- Purpose: close the gear case at the left end of a vacuum robot's brush roller, and hold its gear pins.
- Datum: the roller's axis, places as (forward, up); depth d runs outward from the mounting plate's inner face; mm.
- Three 3 mm steel pins: output gear (0, 0), idler (−3.3, 19.0), first gear (−4.1, 33.6). The plate holds the inner ends of the last two; the output gear runs in the plate on a journal of its own.
- The plate's outer face is at d 1.8. Motor shaft, 2.3 thick, at (11.4, 35.2), ends at d 12.
- Output gear and idler end at d 6.3 and must not wander outward. The first gear's large wheel, radius 12.4, turns at d 6.9 to 10.5.
- Two 2.9 × 19 screws from outside at (−20.1, 16.8) and (19.5, 17.5).
- A jammed roller puts 23 N on each idler mesh.
- Hair and dust outside, grease inside.
- Stay inside d 17 and less than 12.2 below the axis.
- 20,000 a year.

A closed shell with exact pin holes suits injection-moulded ABS. The outline is drawn taut round gears, motor and screws. Its side wall is 1.6 mm and its outer wall 2 mm, from d 11 to 13.

Bosses carry the pin holes out to d 14.4. If both idler meshes push the same way, 46 N over 3 × 2.9 mm of straight hole is about 5 MPa.

A boss at the roller's axis comes in to d 6.6 and leaves the output gear 0.3 mm of end play. The idler can't have the same, because the first gear's wheel passes 2.3 mm from its pin's centre. A 3 mm stud on the far side, 7 mm from the pin, keeps the idler in instead.

Solid columns carry the screws through the case, and a blind hole clears the motor's shaft.

The part in FreeCAD (millimetres):

```python
"""Head gear cover, in the robot's coordinates: x to its right, y forward, z up. The roller's axis lies at y = 33, z = 20, and depth d at x = -79.2 - d."""

import FreeCAD as App
import Part
from FreeCAD import Vector
from math import acos, atan2, cos, degrees, dist, radians, sin, tan

DRAFT = 0.6
CLEAR = 3.2
CASE_PLATE = 1.8
OUTER_ROW = 6.9
CASE_IN = 11
CASE_OUT = 13
CASE_BOSS = 14.4
PINION_TEETH = 12
FIRST_TEETH = 40
IDLER_TEETH = 30
OUTPUT_TEETH = 25
FINE = 0.6
MEDIUM = 0.7
ROLLER = (33, 20)
HEAD_FACE, HEAD_MOTOR = 79.2, (44.4, 55.2)
HEAD_SCREWS = [(12.9, 36.8), (52.5, 37.5)]


def polar(radius, angle, centre=(0, 0)):
    return centre[0] + radius * cos(radians(angle)), centre[1] + radius * sin(radians(angle))


def bearing(start, end):
    return degrees(atan2(end[1] - start[1], end[0] - start[0]))


def meeting(a, from_a, b, from_b, hand):
    """The point at these distances from a and b; left of a to b if hand is 1."""
    span = dist(a, b)
    return polar(from_a, bearing(a, b) + hand * degrees(acos((from_a**2 + span**2 - from_b**2) / (2 * from_a * span))), a)


def pressed_hole(pin):
    """The moulded hole that grips a steel pin."""
    return pin - 0.04


def disc(diameter, centre, start, end, draft=DRAFT):
    """A round prism from one height to another; it narrows toward the end by the draft."""
    height = abs(end - start)
    base = Vector(*centre, min(start, end))
    radius = diameter / 2
    if not draft:
        return Part.makeCylinder(radius, height, base)
    end_radius = radius - height * tan(radians(draft))
    if start < end:
        return Part.makeCone(radius, end_radius, height, base)
    return Part.makeCone(end_radius, radius, height, base)


def discs(points, diameter, start, end, draft=DRAFT):
    return [disc(diameter, p, start, end, draft) for p in points]


def hull(circles, height):
    """The taut outline round circles (x, y, radius)."""
    outer = [max(circles, key=lambda c: c[0] * cos(radians(a)) + c[1] * sin(radians(a)) + c[2]) for a in range(360)]
    ring = [c for c, before in zip(outer, outer[-1:] + outer) if c != before]
    pairs = list(zip(ring, ring[1:] + ring))
    ways = [bearing(a, b) - degrees(acos((a[2] - b[2]) / dist(a[:2], b[:2]))) for a, b in pairs]
    edges = []
    for k, (a, b) in enumerate(pairs):
        turn = (ways[k] - ways[k - 1]) % 360
        edges.append(Part.makeCircle(a[2], Vector(a[0], a[1], height), Vector(0, 0, 1), ways[k - 1], ways[k - 1] + turn))
        edges.append(Part.makeLine(Vector(*polar(a[2], ways[k], a), height), Vector(*polar(b[2], ways[k], b), height)))
    return Part.Wire(edges)


def lead_in(centre, bore, mouth, way, depth=0.5):
    return disc(bore + 1.1 * depth, centre, mouth, mouth + way * depth, 30)


def spacing(module, teeth, other=PINION_TEETH):
    return module * (teeth + other) / 2


IDLER = polar(spacing(MEDIUM, OUTPUT_TEETH, IDLER_TEETH), 100, ROLLER)
HEAD_FIRST = meeting(IDLER, spacing(MEDIUM, IDLER_TEETH), HEAD_MOTOR, spacing(FINE, FIRST_TEETH), 1)
# profiles in (y, z); the gear case lies at negative heights
HEAD_VIEW = App.Placement(Vector(-HEAD_FACE, 0, 0), App.Rotation(Vector(0, 1, 0), Vector(0, 0, 1), Vector(1, 0, 0)))


def head_case_plan(more, height):
    circles = [(*ROLLER, 11.9), (*HEAD_SCREWS[1], 5), (*HEAD_MOTOR, 13.3), (*HEAD_FIRST, 14.8), (*HEAD_SCREWS[0], 5), (*IDLER, 13.3)]
    return hull([(y, z, r + more) for y, z, r in circles], height)


def head_case(more, start, end):
    """The case's plan as a solid that narrows toward the end by the draft."""
    inset = abs(end - start) * tan(radians(DRAFT))
    return Part.makeLoft([head_case_plan(more, start), head_case_plan(more - inset, end)], True, True)


cover = head_case(0, -CASE_PLATE, -CASE_OUT)
cover = cover.makeFillet(1.5, [e for e in cover.Edges if abs(e.CenterOfMass.z + CASE_OUT) < 0.01])

# The screw posts widen toward the pocket's floor; their seams face out of the case.
posts = [
    disc(7.2, p, -CASE_PLATE, -CASE_IN, -DRAFT).rotated(Vector(*p, 0), Vector(0, 0, 1), bearing(IDLER, p))
    for p in HEAD_SCREWS
]
cover = cover.cut(head_case(-1.6, -CASE_PLATE, -CASE_IN).cut(posts))

pads = [
    disc(7.2, ROLLER, -CASE_IN, 0.3 - OUTER_ROW),
    disc(3, polar(7, 250, IDLER), -CASE_IN, 0.3 - OUTER_ROW),
]
pads += discs([ROLLER, IDLER, HEAD_FIRST, HEAD_MOTOR], 7, -CASE_OUT, -CASE_BOSS)
cover = cover.fuse(pads).removeSplitter()

cover = cover.cut(discs([ROLLER, IDLER, HEAD_FIRST], pressed_hole(3), 0, -CASE_BOSS, 0))
for centre, mouth in ((ROLLER, 0.3 - OUTER_ROW), (IDLER, -CASE_IN), (HEAD_FIRST, -CASE_IN)):
    cover = cover.cut(lead_in(centre, 3, mouth, -1))
cover = cover.cut(disc(3.4, HEAD_MOTOR, 0, -12.6, 0))
cover = cover.cut(discs(HEAD_SCREWS, CLEAR + 0.2, -CASE_PLATE, -CASE_BOSS))

result = cover.transformed(HEAD_VIEW.toMatrix())
Part.show(result)
```
